- Passes an air cylinder's force into the two cross rails of a clamp frame.
- Datum: the rails' outer face, on the piston rod's axis.
- Rails: 40 mm high, centred 51 mm above and below the axis, with an 8 mm slot for M8 nuts along each centre line.
- The rod ends in a fork, 32 x 32 mm, which comes out between the rails. Its 16 mm pin lies across, 20 mm outside the datum, and is pushed in by hand from one side; the pin's head is 21 mm across.
- A 15 mm steel web, upright on the axis, holds the pin. It stands on this part from 21 to 67 mm above and below the axis.
- Fixed beams pass 105 mm to either side.
- Load: 990 N inward, 1,180 N outward at most, up to 300 cycles an hour.
- 120 a year.

The inward pull presses the plate on the rails, so only the outward push loads its screws: 1,180 N on four M8, or 295 N each. Their 9 mm holes lie on the rails' slots, 27 mm to either side of the axis, which leaves a hex key room beside the web.

S235 suits the weld to the steel web. The plate is laser-cut, 8 mm thick and 80 x 142 mm: as high as the two rails together, and well inside the beams. It is zinc plated after welding.

A window of 38 x 42 mm lets the fork through with 3 mm at its sides. On the pin's side the plate is cut away over the 62 mm between the rails. Uncut, it would lie only 1.5 mm behind the pin's head, and fingers couldn't get hold of it. The web and the strip left on the other side keep the two halves together.

The part in CadQuery (millimetres):

```python
"""Clevis plate."""

import cadquery as cq

CLEAR = {4: 4.5, 5: 5.5, 6: 6.6, 8: 9, 10: 11, 12: 13.5, 16: 17.5}
PROFILE = 40
HEAD_Z = 51  # middles of the cross rails (head rails), above and below the piston rod's axis
CLEVIS_W, CLEVIS_H, CLEVIS_T, CLEVIS_SCREW_X = 80, 142, 8, 27
WEB_T = 15

plate = (
    cq.Workplane("XY")
    .rect(CLEVIS_W, CLEVIS_H)
    .extrude(CLEVIS_T)
    .edges("|Z")
    .fillet(10)
    .faces(">Z")
    .workplane(origin=(0, 0, 0))
    .rect(2 * CLEVIS_SCREW_X, 2 * HEAD_Z, forConstruction=True)
    .vertices()
    .hole(CLEAR[8])
)

# the rod clevis passes here
window = cq.Workplane("XY").rect(38, 42).extrude(CLEVIS_T).edges("|Z").fillet(3)

# open between the head rails on the side where the pin goes in
side_opening = (
    cq.Workplane("XY")
    .center(WEB_T / 2 + 2 + CLEVIS_W / 2, 0)
    .rect(CLEVIS_W, 2 * HEAD_Z - PROFILE)
    .extrude(CLEVIS_T)
    .edges("|Z")
    .fillet(3)
)

result = plate.cut(window).cut(side_opening)
```
